The driver terminals of a power module end inside it in flat metal pads, higher than the circuit. This part connects a copper track to such a pad. Six places in each module need one, 300,000 a year, and I want one shape for all six.

Take the contact point on the track as zero, with distance measured towards the pad and height from the track's face. The pads' tops are at 4.72 mm. Their near edges lie between 6.0 and 7.8 mm out, depending on the place, and all six pads share the stretch from 7.8 to 10.2 mm.

The connection carries short gate pulses, through at least 0.75 Ω, or small sensing currents. The pads sit in a plastic frame that moves slightly against the circuit with heat and vibration. Silicone gel covers everything up to 12 mm above the tracks. Tools reach both contacts only from above.

One shape can serve six places if it lands where all the pads overlap, between 7.8 and 10.2 mm. I put the upper stitch at 9 mm. It leaves about 0.5 mm or more at each end.

The part is 0.4 mm copper wire, bent in one plane and wedge-bonded at both ends from above. About 10 mm of wire between the stitches adds some 1.5 mΩ, nothing beside 0.75 Ω.

A straight wire between the stitches would be only 3.3 mm high at the nearest pad edge, 6 mm out, and would run into a pad whose top is at 4.72 mm. So the wire climbs at 45° from the track, passes 1.1 mm above the pad's face and comes down onto it at 45°. This bent length also gives when the frame moves, so the stitches are not pulled directly.

The highest point is 6.2 mm above the track, well under the gel.

CAD program (build123d, mm):

```python
"""Terminal bond."""

from build123d import *

BASE_T = 3
TAIL_Z = 8.9
SOLDER_T = 0.2
COPPER_T = 0.3
CERAMIC_T = 0.38
BACK_Z = BASE_T + SOLDER_T
CERAMIC_Z = BACK_Z + COPPER_T
TRACK_Z = CERAMIC_Z + CERAMIC_T
CHIP_Z = TRACK_Z + COPPER_T
WIRE_D = 0.4
WIRE_R = 0.6
STITCH_L = 1.4
LOOP_H = 1.1
TERMINAL_STITCHES, SENSOR_STITCHES = [[(0, 0), (reach, TAIL_Z - CHIP_Z)] for reach in (9, 21)]  # up to a terminal's tail


def span(ys, margin):
    """From a margin before the first place to a margin past the last."""
    return ys[0] - margin, ys[-1] + margin


def wire_path(stitches):
    """Corners of a bond wire's middle line: flat at each stitch, with a loop at 45 degrees between."""
    corners, top = [], LOOP_H + max(face for _, face in stitches)
    for at, face in stitches:
        a, b = span([at], STITCH_L / 2)
        corners += [(a - top + face, top), (a, face), (b, face), (b + top - face, top)]
    return [(u, z + WIRE_D / 2) for u, z in corners[1:-1]]


stitches = TERMINAL_STITCHES

with BuildPart() as wire:
    with BuildLine(Plane.XZ) as path:
        FilletPolyline(wire_path(stitches), radius=WIRE_R)
    start, z = wire_path(stitches)[0]
    with BuildSketch(Plane((start, 0, z), z_dir=(1, 0, 0))):
        Circle(WIRE_D / 2)
    sweep(path=path.wire())

result = wire.part
```
